- Bears a motor shaft close to its pinion and keeps side plate and motor box in line.
- Datum: shaft axis, at the outer face of the side plate.
- Plate: 3 mm thick, with a 19 mm hole; the part must stay in it by itself.
- Motor box: a 19 mm bore whose mouth is 8.5 mm inboard. A shaft seal in it begins 12.5 mm inboard and must not be touched.
- Shaft: 8 mm stainless, 157 rpm, carried by the gearbox 23.5 mm inboard. Its flat for the pinion begins 0.8 mm outboard.
- Pinion: its face is 1.8 mm outboard. Peak tooth force 120 N, 9.8 mm outboard.
- Runs in pool water with fine grit, without grease.
- Two in each robot, 60,000 a year.

The pinion overhangs, so the bush takes more than the tooth force: 120 x 33.3 / 20.8 = 192 N. On a bearing 6.4 mm long and 8 mm in diameter that is 3.8 MPa at peak, at a rubbing speed of only 0.07 m/s. Acetal stands this wet and unlubricated. The bearing is parallel, 8.16 mm throughout, and a polished core pin draws from it without draft.

With the usual draft the bore would open to 8.3 mm inward. The loaded shaft leans against such a taper, so a new bush would carry it on a narrow band at the pinion end, at far more than 3.8 MPa, until at least 0.07 mm had worn away there. The press fit also narrows the bore beside the web, by up to 0.04 mm on each side, so the core pin is corrected until a bush in its plate gauges 8.16 mm throughout. The play of 0.08 mm on each side still lets the shaft lean by 0.08 x 6.4 / 24 = 0.02 mm over the bearing's length, so a new bush bears hardest at the pinion end until that much has worn away.

Over the first 1 mm from the pinion end the bore is opened to 9 mm. Without that, the edges of the shaft's flat would rub in its last 0.7 mm. The opening and the 0.6 mm lead-in at the inner end leave 6.4 mm of the 8 mm as bearing.

The outside is 19.09 mm for a press fit in the plate. A 1.5 mm collar stops it there and leaves 0.3 mm to the pinion. A thinner skirt, 18.7 mm across, reaches 11.5 mm inboard. It enters the box's bore by 3 mm, which lines up the two, and stays 1 mm off the seal.

Bearing and skirt are separate tubes joined by a web at the collar. A solid bush would be over 5 mm thick in the wall and would shrink unevenly. These walls are about 2 mm, so bore and outside stay round.

CAD program (build123d, mm):

```python
"""Motor bush. Pressed into the side plate, on which it is drawn. It bears the motor's shaft beside the pinion, and pilots in the seal bore of the motor box."""

import math
from build123d import *

def tan(degrees):
    return math.tan(math.radians(degrees))


WALL = 3
DRAFT = 0.6
BODY_X = 128.5
BOX_W = 216
FACE_T = 4
SHAFT_D = 8
SEAL_D, SEAL_W = 19, 7  # rotary shaft seal 8 x 19 x 7
PLATE_X = BODY_X + WALL
COLLAR_T = 1.5


def polygon(*points):
    return Face(Wire.make_polygon(points))


def turned(*profile):
    """A closed (r, z) profile revolved about z."""
    return Solid.revolve(Plane.XZ * polygon(*profile), 360, Axis.Z)


def lean(height):
    return abs(height) * tan(DRAFT)


r, bore, end, hub = SEAL_D / 2 + 0.045, SHAFT_D / 2 + 0.08, BOX_W / 2 + FACE_T + SEAL_W + 1 - PLATE_X, COLLAR_T - SHAFT_D
mouth, step = SHAFT_D / 2 + 0.5, COLLAR_T - 1  # the parallel bore opens here, to clear the edges of the shaft's flat
with BuildPart() as bush:
    add(turned((mouth, COLLAR_T), (r + 2, COLLAR_T), (r + 2, 0), (r, 0), (r - lean(WALL), -WALL), (r - 0.2, end + 0.6), (r - 0.7, end), (r - 1.9, end), (r - 2.1, -COLLAR_T),
               (bore + 1.9, -COLLAR_T), (bore + 1.8, hub), (bore + 0.6, hub), (bore, hub + 0.6), (bore, step), (mouth, step)))

result = bush.part
```
